- Top beam of a camera unit that slides under a quadcopter and latches without tools.
- Datum: camera tilt axis, along x; y rearward, z up.
- Side cheeks: faces at x = ±35.5; each has a 7.4 mm hole at y = 0, z = 59, and 2.4 mm holes at y = ±9. Cables cross the one at x = -35.5. From z = 55 up, the cheeks fill y = ±15, out to x = ±47.5.
- Two channels above, z = 67 to 69.25, x = -17 to -22.25 and 13 to 18.25, closed at y = 42.25. Their slots below are 1.75 mm wide from the inner edge. Entry is from the front.
- Catch bar: underside z = 65.25, rear face y = 23.75.
- Transmitter: rear face y = -24, M2 threads at x = 16 and 28, z = 45; screws go in from behind.
- The drum turns within a 39.5 mm radius.
- Landing load: about 20 N downward.
- 100 a year.

Beam, runners, latch and transmitter hanger are one nylon powder print; at 100 a year, separate parts would only add screws.

The beam is a channel 71 mm long and 28 mm wide, with a 1.2 mm web. Spigots of 7 mm place the cheeks; the screws form their threads in bosses beside them.

Two runners, 62 mm long, have heads 5 mm wide and 2 mm thick on 1.5 mm stems, with 0.25 mm of play. Their noses taper to find the channels. The channels lie at unequal distances from the middle, but this alone doesn't keep a backward unit out: turned round and moved 4 mm sideways, its runners fit both channels. The barb would then never reach the bar, and nothing would stop the unit from sliding out in flight. So a stop stands on the front of the transmitter's hanger, at x = 14.5 to 19.5 and as high as the heads. On a backward unit it goes ahead of the runners, and at 5 mm wide it can't pass the channel's 1.75 mm slot. On a unit put in the right way it stays 1 mm in front of the channel's mouth, which is at y = -23. One thicker head would also keep a backward unit out, but its channel would have to be made higher.

The latch is a tongue 12 mm wide and 3.5 mm thick, free over 42 mm. Its barb overlaps the bar by 0.8 mm, so the tab must go down about 2 mm. A shelf 2.5 mm below stops it before it is overbent, and gives the thumb something to squeeze against.

An apron closes the back, about 1.7 mm clear of the drum's path. Two 5 mm holes in it admit the driver for the transmitter's screws.

The model, in build123d:

```python
"""Bridge."""

from build123d import *

SHELL = 0.8  # wall of the sintered shells
M2_CLEAR = 2.4
PILOT_D, PILOT_DEPTH, BOSS_D = 1.7, 6.5, 4.8  # for thread-forming screws of 2.2
DRUM_L = 67
DISC_T = 1.5
CHEEK_X = DRUM_L / 2 + DISC_T + 0.5
NECK_W = 30
NECK_TOP = 65
CHEEK_SCREW_Y = 9
CHEEK_SCREW_Z = 59
SPIGOT_D = 7
SPIGOT_BORE = 5
BEAM_W, BEAM_T, BEAM_END_H, APRON_H = 28, 1.2, 10, 26
RUNNERS, RUNNER_W, RUNNER_T, RUNNER_STEM, RUNNER_Z, SLIDE_PLAY = ((-1, 17), (1, 13)), 5, 2, 1.5, NECK_TOP + 2, 0.25
RUNNER_FRONT = -20
RUNNER_END = 42
NOSE_L = 3
NOSE_SIDE = 1.2
NOSE_DROP = 0.5
LATCH_W = 12
LATCH_T = 3.5
LATCH_BARB_Y = 24
LATCH_END = 42
BARB = 0.8
SHELF_W, SHELF_Z, SHELF_RIM, SHELF_CORNER = 94, 59, 5, 4
SENDER_X = 25
SENDER_Y = -31
SENDER_Z = 45
SENDER_W = 14
SENDER_SCREW_X = 6
DRIVER_WAY = 5
STOP_W, STOP_T, STOP_FOOT = 5, 3, 60  # keeps a backward unit out of the channels
UP = (Align.CENTER, Align.CENTER, Align.MIN)
DOWN = (Align.CENTER, Align.CENTER, Align.MAX)


def profile(points, plane=Plane.XZ):
    """A flat outline through corners (u, v), or (u, v, radius) where a corner is rounded."""
    with BuildSketch(plane) as outline:
        with BuildLine():
            Polyline(*[p[:2] for p in points], close=True)
        make_face()
        for u, v, radius in (p for p in points if len(p) == 3):
            fillet(outline.vertices().sort_by_distance((u, v, 0))[0], radius)
    return outline.sketch


def sender_screws():
    return [(SENDER_X - 3 + side * SENDER_SCREW_X, SENDER_Z) for side in (-1, 1)]


def slide_section(side, x0, x1, z0, z1, y):
    return profile([(side * x0, z0), (side * x1, z0), (side * x1, z1), (side * x0, z1)], Plane.XZ.offset(-y))


def runner(side, x):
    """A stem and a head, whose nose tapers. Behind the channel the stem stands on the shelf."""
    top, neck = RUNNER_Z + RUNNER_T, RUNNER_END - NOSE_L
    with BuildPart() as part:
        extrude(slide_section(side, x, x + RUNNER_STEM, NECK_TOP, RUNNER_Z, RUNNER_FRONT), neck - RUNNER_FRONT, dir=(0, 1, 0))
        extrude(slide_section(side, x, x + SHELL, SHELF_Z - SHELL, NECK_TOP, (BEAM_W - SHELL) / 2), neck - (BEAM_W - SHELL) / 2, dir=(0, 1, 0))
        extrude(slide_section(side, x, x + RUNNER_W, RUNNER_Z, top, RUNNER_FRONT), neck - RUNNER_FRONT, dir=(0, 1, 0))
        loft([slide_section(side, x, x + RUNNER_W, RUNNER_Z, top, neck),
              slide_section(side, x, x + RUNNER_W - NOSE_SIDE, RUNNER_Z + NOSE_DROP, top - NOSE_DROP, RUNNER_END)])
    return part.part


back, under = SENDER_Y + SENDER_W / 2, NECK_TOP - BEAM_T
with BuildPart() as bridge:
    # a channel with closed ends
    with Locations((0, 0, NECK_TOP)):
        Box(2 * CHEEK_X, BEAM_W, BEAM_END_H, align=DOWN)
    with Locations((0, 0, under)):
        Box(2 * (CHEEK_X - BEAM_T), BEAM_W - 2 * SHELL, BEAM_END_H, align=DOWN, mode=Mode.SUBTRACT)
    with Locations((0, 0, NECK_TOP - 4)):
        Box(2 * (CHEEK_X - PILOT_DEPTH), BEAM_W, BEAM_END_H, align=DOWN, mode=Mode.SUBTRACT)
    with Locations((0, BEAM_W / 2, NECK_TOP)):  # apron down to the drum
        Box(2 * CHEEK_X - 1, SHELL, APRON_H, align=(Align.CENTER, Align.MAX, Align.MAX))
    for side in (-1, 1):
        with Locations(Pos(side * CHEEK_X, 0, CHEEK_SCREW_Z) * Rot(0, side * 90, 0)):
            Cylinder(SPIGOT_D / 2, SHELL, align=UP)
            Cylinder(SPIGOT_BORE / 2, 4 * BEAM_T, mode=Mode.SUBTRACT)
            with Locations((0, -CHEEK_SCREW_Y), (0, CHEEK_SCREW_Y)):
                Cylinder(BOSS_D / 2, PILOT_DEPTH, align=DOWN)
                Hole(PILOT_D / 2, PILOT_DEPTH)
    for side, x in RUNNERS:
        add(runner(side, x))
    with Locations((0, 0, NECK_TOP)):  # rib under the latch's root
        Box(2 * CHEEK_X - 1, BEAM_T, LATCH_T, align=(Align.CENTER, Align.MAX, Align.MAX))
    # latch: a tongue cut free from the web, with its barb and finger tab
    with Locations((0, 0, NECK_TOP)):
        Box(LATCH_W + 2, BEAM_W, 5, align=(Align.CENTER, Align.MIN, Align.MAX), mode=Mode.SUBTRACT)
    extrude(profile([(-BEAM_W / 2 + SHELL / 2, NECK_TOP - LATCH_T), (LATCH_END, NECK_TOP - LATCH_T), (LATCH_END, NECK_TOP), (LATCH_BARB_Y + 5, NECK_TOP), (LATCH_BARB_Y + 1, NECK_TOP + SLIDE_PLAY + BARB),
                     (LATCH_BARB_Y, NECK_TOP + SLIDE_PLAY + BARB), (LATCH_BARB_Y, NECK_TOP), (-BEAM_W / 2 + SHELL / 2, NECK_TOP)], Plane.YZ), LATCH_W / 2, both=True)
    # rear shelf: the tab lands on it, and the thumb bears under it
    front, floor = NECK_W / 2 + 1, SHELF_Z - SHELL
    with BuildSketch(Plane.XY.offset(floor)) as shelf:
        with Locations((0, (front + LATCH_END) / 2)):
            RectangleRounded(SHELF_W, LATCH_END - front, SHELF_CORNER)
        with Locations((0, (BEAM_W - SHELL) / 2)):
            Rectangle(2 * CHEEK_X - 1, SHELF_CORNER, align=(Align.CENTER, Align.MIN))
    extrude(amount=SHELL)
    with BuildSketch(Plane.XY.offset(floor)):
        add(shelf.sketch)
        offset(amount=-SHELL, kind=Kind.INTERSECTION, mode=Mode.SUBTRACT)
        with Locations(*[(side * (LATCH_W / 2 + 1.5), (BEAM_W - SHELL) / 2) for side in (-1, 1)]):
            Rectangle(SHELL, LATCH_END - BEAM_W / 2, align=(Align.CENTER, Align.MIN))
        Rectangle(LATCH_W + 2, 3 * LATCH_END, mode=Mode.SUBTRACT)
    extrude(amount=SHELF_RIM + SHELL)
    # hanger for the video transmitter
    left, right = sender_screws()[0][0] - 4, CHEEK_X - 0.5
    with Locations(((left + right) / 2, back, NECK_TOP)):
        Box(right - left, -BEAM_W / 2 - back + SHELL, BEAM_T, align=(Align.CENTER, Align.MIN, Align.MAX))
        Box(right - left, BEAM_T, NECK_TOP - SENDER_Z + 4, align=(Align.CENTER, Align.MIN, Align.MAX))
    for x in (left + SHELL / 2, right - SHELL / 2):
        extrude(profile([(back + 0.5, under), (-BEAM_W / 2 + SHELL, under), (-BEAM_W / 2 + SHELL, NECK_TOP - 4), (back + 0.5, SENDER_Z + 4)], Plane.YZ.offset(x)), SHELL / 2, both=True)
    for y, hole in ((back, M2_CLEAR), (BEAM_W / 2, DRIVER_WAY)):  # its screws go in through the apron
        with Locations(Plane.XZ.offset(-y)), Locations(*sender_screws()):
            Cylinder(hole / 2, 4 * BEAM_T, mode=Mode.SUBTRACT)
    # stop on the hanger's front: a backward unit meets the channel's mouth with it
    with Locations((RUNNERS[1][1] + RUNNER_STEM, back, STOP_FOOT)):
        Box(STOP_W, STOP_T, RUNNER_Z + RUNNER_T - STOP_FOOT, align=(Align.MIN, Align.MAX, Align.MIN))

result = bridge.part
```
